Our robot car steers by running its left and right wheels at different speeds, so its tyres scrub sideways on school floors, hard or carpeted. Please design the tyre.

Measure from the wheel's middle plane and axis. The rim offers two seats of 46 mm diameter, one on each side, from 10.7 to 13.2 mm out. Just inside each seat stands a rib of 48.4 mm diameter, and between the ribs the rim is lower. The axle must run 33 mm above the floor. On the car's side, screw heads stand 14.7 mm from the middle plane.

Each tyre carries 1.5 N and as much again sideways in a turn. It is fitted and changed by hand, without glue. 12,000 a year.

Grip and hand fitting both call for soft rubber. I mould the tyre in natural rubber, 66 mm across to suit the axle height and 27 mm wide, which passes the screw heads with 1.2 mm to spare.

The load is so small that a solid tyre would only add mass. This one is hollow, with about 2.5 mm of rubber in tread and sides. Its beads have a 45 mm bore and stretch 1 mm on diameter over the seats. They sit outside the two ribs, which keep them from walking inward under side load.

The hollow needs a core 61 mm across, and the finished tyre must be stripped off it through the 45 mm bore. That is a stretch of 36%, easy for this rubber.

Four grooves, 0.7 mm wide and deep, run round the tread and leave 1.8 mm beneath them. Sixty fine cuts cross the centre and sixty more each of the shoulders, which are rounded at 4.5 mm so that the edge doesn't dig in during a turn.

The model, in build123d:

```python
"""Tyre."""

import math
from build123d import *

TYRE_R, TYRE_W, TYRE_WALL, TYRE_SHOULDER, TYRE_STRETCH = 33, 27, 2.5, 4.5, 0.5
GROOVES, GROOVE_PITCH, GROOVE_W, GROOVE_DEPTH = 4, 4.4, 0.7, 0.7
SIPES, SIPE_W, SIPE_DEPTH, SIPE_END_R, SIPE_SLANT = 60, 0.5, 0.35, 29.5, 40
RIM_R = 23


def outline(points, plane=Plane.XY):
    """A polygon on a plane; a third number rounds that corner."""
    with BuildSketch(plane) as sketch:
        Polygon(*[p[:2] for p in points], align=None)
        for u, v, radius in (p for p in points if len(p) == 3):
            fillet(sketch.vertices().sort_by_distance((u, v, 0))[0], radius)
    return sketch.sketch


def section(points):
    """Half a section of (radius, z), to be revolved about z."""
    return outline(points, Plane.XZ)


def window(u0, u1, v0, v1, plane=Plane.XY, radius=0):
    return outline([(u, v, radius) if radius else (u, v) for u, v in ((u0, v0), (u1, v0), (u1, v1), (u0, v1))], plane)


def polar(radius, angle, centre=(0, 0)):
    return centre[0] + radius * math.cos(math.radians(angle)), centre[1] + radius * math.sin(math.radians(angle))


side, bead = TYRE_W / 2, RIM_R - TYRE_STRETCH
inside_r, inside = TYRE_R - TYRE_WALL, side - TYRE_WALL
half = [(inside_r, inside, TYRE_SHOULDER - TYRE_WALL), (bead, inside - 0.2), (bead, side - 0.3), (bead + 2.5, side), (TYRE_R, side, TYRE_SHOULDER)]
floor_r, floor_z = TYRE_R - SIPE_DEPTH, side - SIPE_DEPTH
with BuildPart() as tyre:
    revolve(section([*half, *[(r, -z, *rest) for r, z, *rest in half[::-1]]]), Axis.Z)
    for k in range(GROOVES):
        z = (k - (GROOVES - 1) / 2) * GROOVE_PITCH
        revolve(window(TYRE_R - GROOVE_DEPTH, TYRE_R + 1, z - GROOVE_W / 2, z + GROOVE_W / 2, Plane.XZ), Axis.Z, mode=Mode.SUBTRACT)
    # One pitch of the tread: a sipe over each shoulder and a slanted one across the centre rib
    with BuildPart(mode=Mode.PRIVATE) as pitch:
        extrude(window(SIPE_END_R, TYRE_R + 1, GROOVE_PITCH / 2, side + 1, Plane.XZ), amount=SIPE_W / 2, both=True)
        extrude(section([(0, 0), (floor_r, 0), (floor_r, floor_z, TYRE_SHOULDER - SIPE_DEPTH), (0, floor_z)]), amount=SIPE_W, both=True, mode=Mode.SUBTRACT)
        mirror(about=Plane.XY)
        with Locations(Pos(*polar(TYRE_R, 180 / SIPES)) * Rot(0, 0, 180 / SIPES) * Rot(SIPE_SLANT, 0, 0)):
            Box(2 * SIPE_DEPTH, SIPE_W, GROOVE_PITCH / math.cos(math.radians(SIPE_SLANT)))
    with PolarLocations(0, SIPES):
        add(pitch.part, mode=Mode.SUBTRACT)

result = tyre.part
```
